Datum: the arm's turning axis at floor level; x to the rear, z up.
- Job: ties a robot arm's turning reducer to the floor. 200 a year.
- Reducer: seat at z 195, spigot 330 mm, twelve M16 from below and a 10 mm dowel on a 270 mm circle. Above it the case turns: 366 mm across from z 215, 440 from z 257.
- Cable tube: pressed into a 90 mm bore on the axis, z 168 to 195.
- Reducer's oil drain: a hose coupling, M16 x 1.5, from below at (0, 64).
- Earth wire: M6 from below at (150, 130).
- Zero gauge: a 6 mm pin in the neck's outside at z 242, 101.25° round from x.
- Floor: M24 anchors at x ±245, y ±335.
- Connector plate: 372 x 182 mm, at x 400, centre z 124, six M6.
- Fork-pocket plates: on z 38, M16 at x ±325, y ±270 and ±335.
- Two buffers: on z 234, M12 at (325, ±100) and (376, ±71).
- Turret's stop bar: sweeps radius 246 to 279 above z 240; stop it 171° from the front, against a push of about 110 kN.
- Tilting moment: 25,500 N m in an emergency stop.
- Dusty hall.

The base has to join a round reducer seat, a cable room and a wide footing, so I cast it in ductile iron round one core. The core hollows the cone and the rear box together, and leaves walls of about 15 mm. Taken as a full ring of 250 mm radius, the cone sees 25.5 × 10⁶ / (π × 250² × 15) = 9 MPa; the box's opening raises that locally.

The reducer sits on a ledge 27 mm thick, open below for its screws. Only four corner feet touch the floor, so little is milled and the base can't rock on its middle. The base would tip about the feet's outer edge, 630 mm from the far pair of anchors, so the emergency stop pulls each of those with 25,500 / (2 × 0.63) = 20 kN.

The stop lug rises to z 268, which gives the bar 28 mm of overlap. Inside the box the roof is 16 mm thicker behind it. Four 9 mm holes hold the casting on the milling machine.

Between the feet the rim stands 15 mm off the floor, and through that gap the hall's dust would drift into the cable room. So a closed-cell foam strip, 20 mm high and 20 mm wide, is glued under the rim round the 572 mm opening, and the floor squeezes it to 15 mm. That takes π × 592 = 1,860 mm of strip.

Dust can also fall down the cable tube, because the harness is about 40 mm thick and the tube's bore 78 mm. I ask the harness's designer for a split foam plug, 78 mm across, that sits on the leads in the tube's top end and turns with them.

The part in CadQuery (millimetres):

```python
"""Base."""

import math
import cadquery as cq

STOCK = 4
DRAFT, LEAD_IN = 1.2, 1  # of cast walls; chamfer at the mouth of a milled seat
PITCH = {3: 0.5, 4: 0.7, 5: 0.8, 6: 1, 8: 1.25, 10: 1.5, 12: 1.75, 16: 2, 20: 2.5}
TAP_DRILL = {3: 2.5, 4: 3.3, 5: 4.2, 6: 5, 8: 6.8, 10: 8.5, 12: 10.2, 16: 14, 20: 17.5}
CLEAR = {3: 3.4, 4: 4.5, 5: 5.5, 6: 6.6, 8: 9, 10: 11, 12: 13.5, 16: 17.5, 20: 22}
DOWEL = 10


def polar(radius, angle):
    return radius * math.cos(math.radians(angle)), radius * math.sin(math.radians(angle))


def four(a, b):
    return [(a, b), (-a, b), (-a, -b), (a, -b)]


def eased(radius):
    """The seat for a spigot of that radius, where no gear mesh hangs on its centring."""
    return radius + (0.1 if radius > 100 else 0.05)


def outline(points, plane="XY", origin=(0, 0, 0)):
    """A closed outline on a plane. A third number rounds that corner."""
    ends = []
    for k, point in enumerate(points):
        here = cq.Vector(*point[:2])
        back, on = ((cq.Vector(*points[(k + step) % len(points)][:2]) - here).normalized() for step in (-1, 1))
        size = point[2] if len(point) > 2 else 0
        if size:
            half = back.getAngle(on) / 2
            leg = size / math.tan(half)
            middle = here + (back + on).normalized() * (size / math.sin(half) - size)
            ends.append((here + back * leg, middle, here + on * leg))
        else:
            ends.append((here, None, here))
    wire = cq.Workplane(plane, origin=origin).moveTo(ends[0][0].x, ends[0][0].y)
    for k, (first, middle, last) in enumerate(ends):
        if k:
            wire = wire.lineTo(first.x, first.y)
        if middle is not None:
            wire = wire.threePointArc((middle.x, middle.y), (last.x, last.y))
    return wire.close()


def oblong(length, width, radius, plane="XY", origin=(0, 0, 0)):
    return outline([(x, y, radius) for x, y in four(length / 2, width / 2)], plane, origin)


def spun(points):
    """A solid of revolution about the z axis, from (radius, height) points."""
    return outline(points, "XZ").revolve(360, (0, 0), (0, 1))


def holes(places, d, depth, tapped=False, blind=False):
    """The room of a set of like holes. The places lie on the face, with their z pointing out of the metal."""
    core, deep = (TAP_DRILL[d] / 2, depth + 3 * PITCH[d]) if tapped and blind else (d / 2, depth)
    floor = [(core, -depth)] * (core < d / 2) + [(core, -deep)] * (deep > depth) + [(0, -deep - 0.6 * core * blind)]
    room = spun([(0, 0), (d / 2, 0), (d / 2, -depth), *floor]).val()
    return places.eachpoint(lambda place: room.moved(place), True)


GLAND = 16
PLATE_X, PLATE_Y, FOOT_H, WEB_TOP, PLATE_TOP = 390, 385, 15, 32, 38  # a foam strip, glued on round the opening, shuts the gap of FOOT_H under the rim
CORNER_X, CORNER_Y, FOOT_X, FOOT_Y = 348, 250, 196, 250  # the plate's cropped corners, and the inner edges of the four feet
LAND_X, LAND_Y = 192, 200  # inner edges of the raised lands over the feet
CONE_R, NECK_R, NECK_Z, NECK_TOP = 300, 236, 212, 254
BOX_END, BOX_Y, BOX_TOP, BOX_WALL = 508, 205, 234, 14
FRAME_X = 400  # seat of the connector plate
LEDGE_LOW, LEDGE_TOP, LEDGE_RIM, LEDGE_FACE_R = 168, 195, 203, 152  # seat of reducer 1
TURN_CARRIER_R, TURN_BOLT_R, TUBE_R = 165, 135, 45
STOP_AT = (308, 110)
STOP_ANGLE = -30
STOP_SPOTS = [
    (STOP_AT[0] + x, side * (STOP_AT[1] + y))
    for side in (1, -1)
    for x, y in (polar(20, STOP_ANGLE), polar(78, STOP_ANGLE))
]
STOP_TAPS = holes(cq.Workplane("XY", origin=(0, 0, BOX_TOP)).pushPoints(STOP_SPOTS), 12, BOX_WALL)
TURN_RANGE = 170
BAR_SIDE = 32
LUG_END, LUG_TOP, LUG_BOSS_T = 286, 268, 16
ZERO_ANGLE = 101.25  # of the zero holes of axis 1
ZERO_PLANE = cq.Plane((*polar(NECK_R + 3, ZERO_ANGLE), NECK_TOP - 12), (0, 0, 1), (*polar(1, ZERO_ANGLE), 0))
BASE_ZERO = holes(cq.Workplane(ZERO_PLANE), 6, 10, blind=True)
DRAIN_TAP = holes(cq.Workplane("YX", origin=(0, 64, LEDGE_LOW)), GLAND, LEDGE_TOP - LEDGE_LOW)  # under reducer 1
POCKET_X = 325
POCKET_SCREW_Y = (335, 270)
PLATE_FACE = cq.Workplane("XY", origin=(0, 0, PLATE_TOP))
ANCHOR_HOLES = holes(PLATE_FACE.pushPoints(four(245, 335)), 25, PLATE_TOP)  # M24 floor anchors, close fit
POCKET_TAPS = holes(PLATE_FACE.pushPoints([p for y in POCKET_SCREW_Y for p in four(POCKET_X, y)]), 16, PLATE_TOP)
BASE_HOLDS = holes(PLATE_FACE.pushPoints(four(365, 226)), 9, PLATE_TOP - FOOT_H)  # they hold it on the machine
TURN_CARRIER_SCREWS = holes(
    cq.Workplane("YX", origin=(0, 0, LEDGE_LOW)).polarArray(TURN_BOLT_R, 15, 360, 12), CLEAR[16], LEDGE_TOP - LEDGE_LOW
)
BASE_DOWEL = holes(cq.Workplane("XY", origin=(TURN_BOLT_R, 0, LEDGE_TOP)), DOWEL + 0.2, 1.5 * DOWEL + 1, blind=True)
PANEL_W = 372
PANEL_H = 182
PANEL_Z = 124
PANEL_TAP_DEPTH = 15
PANEL_SCREW_SPOTS = four(176, 60) + [(0, 82), (0, -82)]
PANEL_TAPS = holes(cq.Workplane("YZ", origin=(FRAME_X, 0, PANEL_Z)).pushPoints(PANEL_SCREW_SPOTS), 6, PANEL_TAP_DEPTH)
LEDGE_UNDER = LEDGE_LOW - STOCK
BASE_EARTH = holes(cq.Workplane("YX", origin=(150, 130, LEDGE_UNDER)), 6, 12, tapped=True, blind=True)
TURN_CASE_R = 220


def base_outside():
    side = [(-PLATE_X, -CORNER_Y, 60), (-CORNER_X, -PLATE_Y, 20), (CORNER_X, -PLATE_Y, 20), (PLATE_X, -CORNER_Y, 60), (PLATE_X, 2 - BOX_Y, 30), (BOX_END - 30, 2 - BOX_Y)]
    base = outline(side + [(x, -y, *r) for x, y, *r in side[::-1]], origin=(0, 0, FOOT_H)).extrude(WEB_TOP - FOOT_H, taper=2)
    foot = [(FOOT_X, FOOT_Y, 20), (PLATE_X - 3, FOOT_Y, 20), (CORNER_X - 1, PLATE_Y - 1, 20), (FOOT_X, PLATE_Y - 1, 20)]
    for a, b in four(1, 1):
        base = base.union(outline([(a * x, b * y, r) for x, y, r in foot[::a * b]], origin=(0, 0, FOOT_H)).extrude(-FOOT_H, taper=2))
    base = base.union(spun([(0, FOOT_H), (CONE_R + 16, FOOT_H), (CONE_R + 15, WEB_TOP - 1), (CONE_R + 2, PLATE_TOP + 8, 20), (NECK_R + 5, NECK_Z, 60), (NECK_R, NECK_TOP, 6), (0, NECK_TOP)]))
    box = [(-BOX_Y - 3, FOOT_H), (BOX_Y + 3, FOOT_H), (BOX_Y - 1, BOX_TOP, 8), (1 - BOX_Y, BOX_TOP, 8)]
    base = base.union(outline(box, "YZ").extrude(BOX_END))
    base = (
        base.edges()
        .filter(lambda e: e.geomType() not in ("LINE", "CIRCLE") and PLATE_TOP + 2 < e.Center().z < BOX_TOP + 6 and e.Center().x < CONE_R - 20)
        .fillet(14)
    )
    land = [(LAND_X, LAND_Y), (PLATE_X - 2, LAND_Y, 8), (PLATE_X - 2, CORNER_Y, 58), (CORNER_X - 1.5, PLATE_Y - 2, 18), (LAND_X, PLATE_Y - 2, 8)]
    for a, b in four(1, 1):
        base = base.union(outline([(a * x, b * y, *r) for x, y, *r in land[::a * b]], origin=(0, 0, WEB_TOP - 1)).extrude(PLATE_TOP - WEB_TOP + 1, taper=3))
    flank = [cq.Vector(*polar(r, TURN_RANGE - 179)) + cq.Vector(*polar(BAR_SIDE / 2, TURN_RANGE - 89)) for r in (NECK_R - 8, LUG_END)]  # of the stop lug
    lug = outline([(p.x, side * p.y, 4) for side in (1, -1) for p in flank[::side]], origin=(0, 0, BOX_TOP - 1))
    return base.union(lug.extrude(LUG_TOP - BOX_TOP + 1, taper=DRAFT))


def base_room():
    """The hollow under the neck and in the rear box."""
    inside_y, low, high = BOX_Y - BOX_WALL, FOOT_H + BOX_WALL, BOX_TOP - BOX_WALL
    frame_at = (FRAME_X, 0, PANEL_Z)
    return (
        oblong(2 * inside_y, high - low, 6, "YZ", (0, 0, (low + high) / 2)).extrude(BOX_END + 1)
        .cut(cq.Workplane("XY", origin=(0, 0, LEDGE_UNDER)).circle(NECK_R + 7).extrude(NECK_TOP - LEDGE_UNDER))
        .cut(oblong(130, 130, 30, "YX", (NECK_R + 15, 0, high)).extrude(LUG_BOSS_T, taper=30))  # it backs the stop lug
        .cut(cq.Workplane("YZ", origin=frame_at).rect(2 * BOX_Y, BOX_TOP).extrude(-PANEL_TAP_DEPTH))
        .union(oblong(PANEL_W - 42, PANEL_H - 38, 15, "YZ", frame_at).extrude(-PANEL_TAP_DEPTH))
        .union(spun([(0, FOOT_H - 1), (CONE_R - 14, FOOT_H - 1), (CONE_R - 14, PLATE_TOP + 6, 20), (NECK_R + 5, LEDGE_UNDER, 12), (TUBE_R - STOCK, LEDGE_UNDER),
                     (TUBE_R - STOCK, LEDGE_RIM), (0, LEDGE_RIM)]))
    )


def neck_pocket():
    """The room for reducer 1."""
    return spun([(0, LEDGE_TOP + STOCK), (TURN_CARRIER_R - STOCK - 1, LEDGE_TOP + STOCK), (TURN_CARRIER_R - STOCK, LEDGE_RIM), (TURN_CASE_R, LEDGE_RIM, 10), (TURN_CASE_R + 3, LUG_TOP + 1), (0, LUG_TOP + 1)])


carrier_r = eased(TURN_CARRIER_R)
carrier_seat = spun([(0, LEDGE_TOP), (carrier_r, LEDGE_TOP), (carrier_r, LEDGE_RIM - LEAD_IN), (carrier_r + LEAD_IN, LEDGE_RIM), (0, LEDGE_RIM)])
ledge_face = cq.Workplane("XY", origin=(0, 0, LEDGE_UNDER)).circle(LEDGE_FACE_R).extrude(LEDGE_LOW - LEDGE_UNDER)
tube_seat = spun([(0, LEDGE_LOW), (TUBE_R + LEAD_IN, LEDGE_LOW), (TUBE_R, LEDGE_LOW + LEAD_IN), (TUBE_R, LEDGE_RIM), (0, LEDGE_RIM)])

base = base_outside().cut(base_room()).cut(neck_pocket())
base = base.cut(carrier_seat).cut(ledge_face).cut(tube_seat)
for room in (ANCHOR_HOLES, POCKET_TAPS, BASE_HOLDS, TURN_CARRIER_SCREWS, PANEL_TAPS, BASE_EARTH, BASE_DOWEL, STOP_TAPS, DRAIN_TAP, BASE_ZERO):
    base = base.cut(room)

result = base
```
